- Line contact in the plug of a car charging cord, 30 A at 240 V.
- Datum: the connector's mating plane, z toward the cord.
- Pin it receives: 3.6 mm across, tip at z = -10 when fully mated.
- Contact spring: a bought sleeve 8 mm long, for a seat 4.5 mm across at the front end.
- Plug nose: a bore at least 7 mm wide from z = -29 to 3, widening to 7.6 at z = 3, with a flat floor there. A lip in front keeps the spring in.
- Retainer: its face lies at z = 12, with a 5.6 mm hole for the cord side.
- Conductor: 6 mm² stranded copper.
- Must float a little, to find its pin. Plugging pushes it with about 15 N.
- Thousands of matings; damp air.
- 8,000 a year.

The contact has to carry 30 A, be crimped and float. Copper of a free-cutting grade turns cleanly and takes a crimp. Silver plating keeps the contact resistance low through many matings.

The body is 6.5 mm across, at least 0.25 mm free all round in its bore. A collar of 8.5 mm, from z = 3 to 11.8, is trapped between the nose's floor and the retainer, so no plugging force reaches the crimp. The collar is 8.8 mm long in the 9 mm between them, which leaves 0.2 mm of end play. One that filled the 9 mm would have none: turned slightly long, it would be clamped by the retainer and couldn't float to find its pin.

The front bore is 3.9 mm and ends at z = -8, 2 mm past the pin's tip. Its first 8 mm open to 4.5 mm for the contact spring, which leaves a 1 mm wall.

The crimp barrel is 4.8 mm across, with a 3.4 mm bore 10 mm deep. Its ring of 9 mm² is larger than the conductor's 6 mm².

The model, in OpenSCAD:

```openscad
// Power socket.

$fn = 96;
eps = 0.01;

WALL = 3;
CRIMP_D = 4.8;  // crimp barrel for 6 mm2
CRIMP_BORE = 3.4;
GROOVE_L = 35;

// SAE J1772 power contact
pin = 3.6;
length = 25;  // pin length
socket = 6.5;

SOCKET_FRONT = -28.5;
SOCKET_TAIL = 26;
COLLAR_Z = 11.8;  // 0.2 short of the retainer, so that the contact floats
SOCKET_COLLAR = 1;
SOCKET_EDGE = 0.2;
CRIMP_L = 10;
SOCKET_BORE = 0.3;  // over the pin
SOCKET_ROOM = 2;    // past the pin's tip
CROWN_SEAT = 0.9;
CROWN_L = 8;

socket_floor = length - GROOVE_L + SOCKET_ROOM;

module round_between(z0, z1, d) {
    translate([0, 0, z0])
        cylinder(h = z1 - z0, d = d);
}

module body() {
    r = socket / 2;
    rotate_extrude()
        polygon([
            [0, SOCKET_FRONT],
            [r - SOCKET_EDGE, SOCKET_FRONT],
            [r, SOCKET_FRONT + SOCKET_EDGE],
            [r, COLLAR_Z],
            [0, COLLAR_Z]
        ]);
    round_between(COLLAR_Z - eps, SOCKET_TAIL, CRIMP_D);
    round_between(WALL, COLLAR_Z, socket + 2 * SOCKET_COLLAR);
}

difference() {
    body();
    round_between(SOCKET_FRONT - eps, socket_floor, pin + SOCKET_BORE);
    round_between(SOCKET_FRONT - eps, SOCKET_FRONT + CROWN_L, pin + CROWN_SEAT);
    round_between(SOCKET_TAIL - CRIMP_L, SOCKET_TAIL + eps, CRIMP_BORE);
}
```
